- Carries the drive from a motor behind a robot's elbow to a bevel gear in its wrist, through the middle of a rotating tube with a 17 mm bore.
- Positions along the axis, from the point where the bevel gears' axes cross: gear hub 17 to 33 mm, ball bearing 33 to 42 mm, plain bush in the tube 560 to 575 mm, motor's socket 1,085 to 1,118 mm.
- All four have a nominal 15 mm bore. The gear is pressed on, with a keyway for a 5 x 5 mm key. The socket has the same keyway and slides on at assembly.
- Torque: up to 20 N m, in both directions.
- Speed: up to 3,000 rpm.
- One per robot, 1,500 robots a year.

Every neighbour has a 15 mm bore, so the shaft can be one plain diameter from end to end. I saw it from C45 bar to 1,099 mm, slot it for two keys and grind it 0.01 mm over size for the bearing and gear.

At a keyway, taken as a 12 mm circle, 20 N m gives about 60 MPa. Twist over the length is about 3° at the motor.

Whirling is the real risk. Held only at its ends, 1.05 m apart, the shaft would whirl near 1,700 rpm. With the bush at mid-length the longer span is 0.53 m and the limit rises to about 6,500 rpm.

The gear's key is 10 mm long, because the press fit helps it. In the sliding socket the key drives alone, so that one is 25 mm. The shaft stops 2 mm short of the socket's end.

The model, in OpenSCAD:

```openscad
// A5 drive shaft.

$fn = 96;

// A parallel key, DIN 6885.
KEY_WIDE = 5;
KEY_SUNK = 3;
KEY_LONG = 10;
LONG_KEY_LONG = 25;  // in sliding sockets, where the key alone drives

ARM_LENGTH = 1100;
ARM_REAR = -200;
INNER_SHAFT = 15;
CROSS_X = -212;  // of the fork's cross shafts: belts 600-8M on pulleys of 22 teeth run at fixed centres
APEX = ARM_LENGTH + CROSS_X;

MITRE_KEY_Z = 24;
MOTOR_FACE_Z = APEX - ARM_REAR;

SHAFT_OVERSIZE = 0.01;  // k5 under bearings and hubs
START = 17;
END = MOTOR_FACE_Z + 28;
LEAD = 0.3;

// A round bar along z, with a lead-in chamfer on both ends.
module bar(d, start, end, lead) {
    r = d / 2;
    rotate_extrude()
        polygon([
            [0, start],
            [r - lead, start],
            [r, start + lead],
            [r, end - lead],
            [r - lead, end],
            [0, end]
        ]);
}

// The milled pocket of a key, centred at z.
module slot(d, z, long) {
    floor_x = d / 2 - KEY_SUNK;
    top_x = d / 2 + 0.5;
    hull()
        for (side = [-1, 1])
            translate([floor_x, 0, z + side * (long - KEY_WIDE) / 2])
                rotate([0, 90, 0])
                    cylinder(d = KEY_WIDE, h = top_x - floor_x);
}

difference() {
    bar(INNER_SHAFT + SHAFT_OVERSIZE, START, END, LEAD);
    slot(INNER_SHAFT, MITRE_KEY_Z, KEY_LONG);
    slot(INNER_SHAFT, MOTOR_FACE_Z + 13, LONG_KEY_LONG);  // at the end that slides into a socket
}
```
